The rider's boot rests on this pad, the top of a motorcycle footpeg. It should grip when wet and keep engine buzz from the foot.

- Datum: the ledge of the peg's tray, at the inboard end of its recess. The recess is 53 x 91.5 mm, its corners rounded by 6.5 mm inboard and 12.5 mm outboard and its outer end bowed out by 3 mm, and the pad must drop in.
- A chromed metal plate, 50 x 88.5 x 4 mm, lies on the ledge, centred across the recess and starting 1.5 mm out. Its outline follows the recess's, 1.5 mm inside it.
- Three ribs rise from the plate, each 43 mm across the peg and 4 mm wide, centred 32.5, 42.5 and 52.5 mm out. Their crowned tops stand 11.7 mm above the ledge and must stay visible.
- The plate has eight 5 mm holes, widened to 7.5 mm underneath, 18 mm either side and 9, 24, 62 and 79 mm out.
- Boot surface at least 80 x 45 mm, bearing 1,500 N.
- Sun, rain, road salt. 4,000 a year.

Grip and damping call for rubber, and sun and rain for EPDM. Rubber bonds poorly to chrome, so the pad is moulded straight onto the plate. It flows through the eight holes and fills their wider lower halves, which makes rivets that hold it down. The plate's ribs and the tray's rim take the shear.

The pad is 52.4 x 90.9 mm, with 0.3 mm of play all round in the recess. Rubber wraps the plate's edge down to the ledge, so no metal edge touches the tray's rim.

Its top stands 12.5 mm above the ledge. That leaves 8.5 mm of rubber over the plate, and the boot meets rubber 0.8 mm before it meets the ribs. The top is crowned to a 110 mm radius, and its edge is rounded by 3 mm.

Three slots fit round the ribs. The sides taper by 2° along the mould's pull, so the pad and plate lift out together. The slots narrow upwards with the ribs, also by 2°. Over the rib tops this undercuts the mould by 0.03 mm a side, and the rubber gives that much.

The model, in FreeCAD:

```python
"""Pad. The origin lies 12 mm below the ledge and 6 mm inboard of the recess, midway across; -Y points outboard and +Z up."""

import math

import FreeCAD as App
import Part
from FreeCAD import Vector

DIE_DRAFT, DIE_BLEND = 2, 0.8  # the draft of the pad and the metal plate, and the blend at the ribs' roots
PEG_L = 101
PEG_W = 60
PEG_ROOT_R = 10
PEG_TIP_R = 16
PEG_TIP_BOW = 3
RIM_W = 3.5
SHROUD_T = 6
LEDGE_Z = 12
PAD_TOP, PAD_CROWN_R, PAD_EDGE, PAD_PLAY = 24.5, 110, 3, 0.3
SLOT_COUNT, SLOT_PITCH, SLOT_Y, SLOT_L, SLOT_W = 3, 10, -48.5, 43, 4
PLATE_T, PLATE_INSET = 4, 1.2  # the insert is the metal plate; its edge lies this far inside the pad's
KEY_X, KEY_ROWS, KEY_D, KEY_HEAD_D = 18, (-15, -30, -68, -85), 5, 7.5  # the pad is moulded through these holes in the insert, as rivets


def drafted(arcs, z, height):
    """A prism on the level z that narrows upward by DIE_DRAFT.

    Its outline runs counterclockwise through arcs, each (x, y, radius, first angle, last angle),
    with straight lines between those that do not touch.
    """
    wires = []
    for rise in (0, height):
        draw_in = rise * math.tan(math.radians(DIE_DRAFT))
        curves = [
            Part.makeCircle(r - draw_in, Vector(x, y, z + rise), Vector(0, 0, 1), first, last)
            for x, y, r, first, last in arcs
        ]
        edges = []
        for curve, following in zip(curves, curves[1:] + curves[:1]):
            edges.append(curve)
            end, start = curve.Vertexes[-1].Point, following.Vertexes[0].Point
            if end.distanceToPoint(start) > 1e-5:
                edges.append(Part.makeLine(end, start))
        wires.append(Part.Wire(edges))
    return Part.makeLoft(wires, True, True)


def peg_plan(inset, start):
    """The arcs of the peg's outline from above, drawn in by inset and beginning at y = -start."""
    x = PEG_W / 2 - inset
    root_r, tip_r = PEG_ROOT_R - inset, PEG_TIP_R - inset
    bow_r = (x**2 + PEG_TIP_BOW**2) / (2 * PEG_TIP_BOW)
    bow_y = inset - PEG_L + bow_r
    lean = math.asin((x - tip_r) / (bow_r - tip_r))  # from -Y to where the bow meets the tip's corner
    tip_y = bow_y - (bow_r - tip_r) * math.cos(lean)
    lean = math.degrees(lean)
    return [
        (0, bow_y, bow_r, 270 - lean, 270 + lean),
        (x - tip_r, tip_y, tip_r, 270 + lean, 360),
        (x - root_r, -start - root_r, root_r, 0, 90),
        (root_r - x, -start - root_r, root_r, 90, 180),
        (tip_r - x, tip_y, tip_r, 180, 270 - lean),
    ]


def crowned(top):
    """All that lies under the pad's crown when that is top high."""
    return Part.makeCylinder(PAD_CROWN_R, PEG_L, Vector(0, 0, top - PAD_CROWN_R), Vector(0, -1, 0))


def ribs():
    r = 1.2
    x, y = SLOT_L / 2 - r, SLOT_W / 2 - r
    solids = []
    for i in range(SLOT_COUNT):
        mid = SLOT_Y + (i - (SLOT_COUNT - 1) / 2) * SLOT_PITCH
        arcs = [
            (x, mid + y, r, 0, 90),
            (-x, mid + y, r, 90, 180),
            (-x, mid - y, r, 180, 270),
            (x, mid - y, r, 270, 360),
        ]
        solids.append(drafted(arcs, LEDGE_Z + PLATE_T, PAD_TOP - LEDGE_Z))
    return solids


def key_holes():
    points = [Vector(x, y, LEDGE_Z) for x in (-KEY_X, KEY_X) for y in KEY_ROWS]
    slope = math.tan(math.radians(2 * DIE_DRAFT))
    cones = []
    for point in points:
        for d, height in ((KEY_D, PLATE_T), (KEY_HEAD_D, PLATE_T / 2)):
            cones.append(Part.makeCone(d / 2, d / 2 - height * slope, height, point))
    return cones[0].multiFuse(cones[1:]).removeSplitter()


def insert_blank():
    x, y, z = SLOT_L / 2 + 1, SLOT_COUNT * SLOT_PITCH / 2, LEDGE_Z + PLATE_T
    rib_roots = App.BoundBox(-x, SLOT_Y - y, z - 0.5, x, SLOT_Y + y, z + 0.5)
    plan = peg_plan(RIM_W + PAD_PLAY + PLATE_INSET, SHROUD_T + PAD_PLAY + PLATE_INSET)
    blank = drafted(plan, LEDGE_Z, PLATE_T).multiFuse(ribs()).removeSplitter()
    edges = [edge for edge in blank.Edges if rib_roots.isInside(edge.BoundBox)]
    return blank.makeFillet(DIE_BLEND, edges).cut(key_holes())


def pad_blank():
    plan = peg_plan(RIM_W + PAD_PLAY, SHROUD_T + PAD_PLAY)
    blank = drafted(plan, LEDGE_Z, PAD_TOP - LEDGE_Z + 1).common(crowned(PAD_TOP))
    crown = max(blank.Faces, key=lambda face: face.CenterOfMass.z)
    return blank.makeFillet(PAD_EDGE, crown.Edges)


result = pad_blank().cut(insert_blank()).removeSplitter()
Part.show(result)
```
